Four uprights join the lower and upper frame of a desktop printer, and linear ball bushes of 12 mm bore run on the rear two. From the upright's foot, a lower corner block grips it from 0 to 24 mm and an upper one from 379 to 413 mm, where its bore ends. Both have 12 mm bores and M5 set screws. An M6 bolt enters the foot from below by 16 mm and clamps the base. The print bed hangs forward from the rear pair and puts up to 12 N m of bending into one of them, anywhere between the blocks. All four should be alike: 4,000 a year, indoors, lightly oiled.

Balls roll on the rear pair, so the surface must be hard and ground. Ready-made Ø12 hardened shafting has that surface and fits both bushes and blocks. It is cut to 413 mm, which seats it against the end of the upper bore.

With 12 N m applied close to one block, nearly all of it bends the post on one side of the bush. The stress is at most 12,000 / 170 = 71 MPa, so stiffness counts here, not strength.

The foot is tapped M6, 18 mm deep, and the bolt's 16 mm can't bottom. The top stays plain, since set screws hold it. Chamfers of 0.8 mm at both ends let the shaft enter the bores and keep its edge from knocking balls out of a bush. The front pair guides nothing, but one part number is simpler to stock.

CAD program (CadQuery, mm):

```python
"""Post."""

import cadquery as cq

RIM_T = 5
DISC_T = 4.5
FOOT_H = 6
LAYER = RIM_T + DISC_T
Z_BASE = FOOT_H + LAYER
Z_FRAME = Z_BASE + LAYER
ROD = 12
ROD_CHAMFER = 0.8
POST_THREAD = 18
Z_POST_TOP = 438
PITCHES = {2: 0.4, 3: 0.5, 4: 0.7, 5: 0.8, 6: 1}


def tap(body, face, m, depth):
    """A blind thread: the core hole runs three pitches further."""
    return (
        body.faces(face).workplane(origin=(0, 0, 0)).hole(m, depth)
        .faces(face).workplane(origin=(0, 0, 0)).hole(m - PITCHES[m], depth + 3 * PITCHES[m])
    )


def rod(d, length):
    return cq.Workplane("XY").circle(d / 2).extrude(length).faces("<Z or >Z").edges().chamfer(ROD_CHAMFER)


POST_L = Z_POST_TOP - Z_FRAME

post = tap(rod(ROD, POST_L), "<Z", 6, POST_THREAD)

result = post
```
